A servo motor turns a robot's last wrist axis, and this is the first gear of its train. Measure from the motor's flange face along its shaft.
- Shaft Ø22 from a shoulder at 7 to its end at 58, with a 6 mm key from 12 to 50 and an M6 thread in the end.
- It meshes with an idler: module 2, 84 teeth, 20° pressure angle, face from 51 to 65, centre distance 104.
- Torque 8.3 N m rated, 21 N m at peak, both ways; up to 4,000 rpm.
- The gear must come out with the motor, through a Ø102 opening. The housing's wall is 109 from the flange.
- Greased room. Backlash in the mesh about 0.08 mm.
- 1,200 a year.

A centre distance of 104 mm with an 84-tooth idler leaves 20 teeth, 44 mm over the tips, so the gear passes the opening with the motor.

The steel is 42CrMo4, hobbed when quenched and tempered and then nitrided. Nitriding barely moves the teeth, so they need no grinding. Each tooth is cut 0.04 mm thin for its half of the backlash.

The teeth sit 43 mm out on a 34 mm shank, which starts 1 mm off the shaft's shoulder. The bore, 22.02 mm, is 50 mm deep. The keyway ends where the teeth begin, so 6.5 mm of solid steel lies under the tooth roots. At peak the key's flank carries 21 / 0.011 = 1,900 N, about 25 MPa.

Beyond the shaft's end an 8 mm web takes the M6 screw that holds the gear on. Its head is sunk in a nose of 26 mm diameter. Overall length is 66 mm.

The part in CadQuery (millimetres):

```python
"""Twist pinion, along z from the open end of its shank, which lies 8 mm from the motor's flange face."""

import math
import cadquery as cq

CLEARANCE = {3: 3.4, 4: 4.5, 5: 5.5, 6: 6.6, 8: 9, 10: 11, 12: 13.5, 14: 15.5, 16: 17.5, 20: 22}
COUNTERBORE = {4: 8, 5: 10, 6: 11, 8: 15, 10: 18, 12: 20, 14: 24, 16: 26, 20: 34}
KEYS = {6: (6, 3.5, 2.8), 10: (8, 5, 3.3)}  # DIN 6885, by width: height, depth in the shaft, depth in the hub
LEAD_IN = 0.5
PRESS = 0.02
BACKLASH = 0.02  # of the module, off each gear's teeth

MOTOR_COLLAR = 8
PLATE_REAR = -215
T_PLANE = -266  # the wheels' rear faces

module, z, width = 2, 20, 14
shaft_d, shaft, key, screw = 22, 58, 6, 6
shank_d, nose_d = 34, 26

start = PLATE_REAR - MOTOR_COLLAR - T_PLANE
end = start + width
socket = shaft - MOTOR_COLLAR
length = socket + 2 * screw + 4


def polar(r, angle):
    return r * math.cos(math.radians(angle)), r * math.sin(math.radians(angle))


def keyway(bore, width, start, end):
    """The slot for a parallel key in a hub on the z axis, toward +x."""
    return (
        cq.Workplane("XY", origin=(0, 0, start))
        .box(bore / 2 + KEYS[width][2], width, end - start, centered=(False, True, False))
    )


def teeth(m, z, start, width):
    """A gear's rim with 20 degree involute teeth, the first on +x."""
    r = m * z / 2
    base, root, tip = r * math.cos(math.radians(20)), r - 1.25 * m, r + m
    foot = max(root + 0.25 * m, base)

    def half(radius):
        involute = [math.tan(a) - a for a in (math.radians(20), math.acos(base / radius))]
        return math.degrees((math.pi * m / 2 - BACKLASH * m) / (2 * r) + involute[0] - involute[1])

    radii = (foot, (foot + tip) / 2, tip)
    ease = half(foot) + math.degrees(0.15 * m / root)
    rim = (
        cq.Workplane("XY", origin=(0, 0, start))
        .circle(root - 3)
        .moveTo(*polar(foot, -half(foot)))
    )
    for k in range(z):
        here, after = 360 * k / z, 360 * (k + 1) / z
        rise = [polar(q, here - half(q)) for q in radii]
        fall = [polar(q, here + half(q)) for q in radii[::-1]]
        rim = (
            rim.threePointArc(rise[1], rise[2])
            .lineTo(*fall[0])
            .threePointArc(fall[1], fall[2])
            .lineTo(*polar(root, here + ease))
            .lineTo(*polar(root, after - ease))
            .lineTo(*polar(foot, after - half(foot)))
        )
    return rim.close().extrude(width)


shank_r, nose_r = shank_d / 2, nose_d / 2
web_r = module * (z - 2.5) / 2 - 1
bore_r = (shaft_d + PRESS) / 2
screw_r, head_r = CLEARANCE[screw] / 2, COUNTERBORE[screw] / 2

# The counter-clockwise profile (r, z), with a chamfer on each outer corner
profile = [
    (bore_r + LEAD_IN, 0),
    (shank_r - LEAD_IN, 0),
    (shank_r, LEAD_IN),
    (shank_r, start),
    (web_r, start),
    (web_r, end - LEAD_IN),
    (web_r - LEAD_IN, end),
    (nose_r, end),
    (nose_r, length - LEAD_IN),
    (nose_r - LEAD_IN, length),
    (head_r, length),
    (head_r, socket + screw + 2),
    (screw_r, socket + screw + 2),
    (screw_r, socket),
    (bore_r, socket),
    (bore_r, LEAD_IN),
]

result = (
    cq.Workplane("XZ")
    .polyline(profile)
    .close()
    .revolve(360, (0, 0, 0), (0, 1, 0))
    .cut(keyway(shaft_d, key, 0, socket - 7))
    .union(teeth(module, z, start, width))
)
```
